- Common earth point at the floor of a 22 kW motor starter. The supply's earth, the motor's earth and the site's bonding conductor each get a terminal of their own.
- Mounting: two M8 studs, 84 mm apart from front to rear, earthed to the cabinet's floor, with spacers 14 mm high round them. Datum: midway between them.
- Site cables: up to 16 mm² with M6 lugs 12 mm wide. The installer works from the front with one spanner and can't reach underneath.
- Room: the cable entry plate begins 26 mm to the right of the studs' line, and a transformer support 63 mm behind the datum.
- Prospective fault current 10 kA. The bar must nowhere be thinner in section than the cables.
- Indoors, up to 40 °C; joints must stay bright for years without care.
- 1,200 a year.

Three cables need three separate studs, and no spanner gets below. So the bar has three 6 mm holes for self-clinching M6 studs, which can't turn when a nut is tightened. They are 20 mm apart, which leaves 8 mm between lugs 12 mm wide.

The bar is copper, 20 × 3 mm and 108 mm long. Its weakest section is at the 9 mm holes for the M8 studs: (20 − 9) × 3 = 33 mm², twice that of a 16 mm² cable. The ends reach 12 mm beyond those studs, and the bar keeps 16 mm from the entry plate and 9 mm from the transformer's support.

It is cut by laser from sheet, tumbled to take off the burr, and tinned, so that the contact faces don't tarnish.

The part in OpenSCAD (millimetres):

```openscad
// Earth bar.

$fn = 96;

stud_hole = 6;  // for an M6 clinch stud
earth_bar_l = 108;
earth_posts = 84;
earth_ways = 3;
earth_pitch = 20;
link_w = 20;
link_t = 3;
post_hole = 9;  // clearance hole for M8
corner_r = 2;

module bar_profile() {
    difference() {
        offset(r = corner_r)
            square([link_w - 2 * corner_r, earth_bar_l - 2 * corner_r], center = true);

        for (y = [-earth_posts / 2, earth_posts / 2])
            translate([0, y])
                circle(d = post_hole);

        for (i = [0 : earth_ways - 1])
            translate([0, (i - (earth_ways - 1) / 2) * earth_pitch])
                circle(d = stud_hole);
    }
}

linear_extrude(height = link_t)
    bar_profile();
```
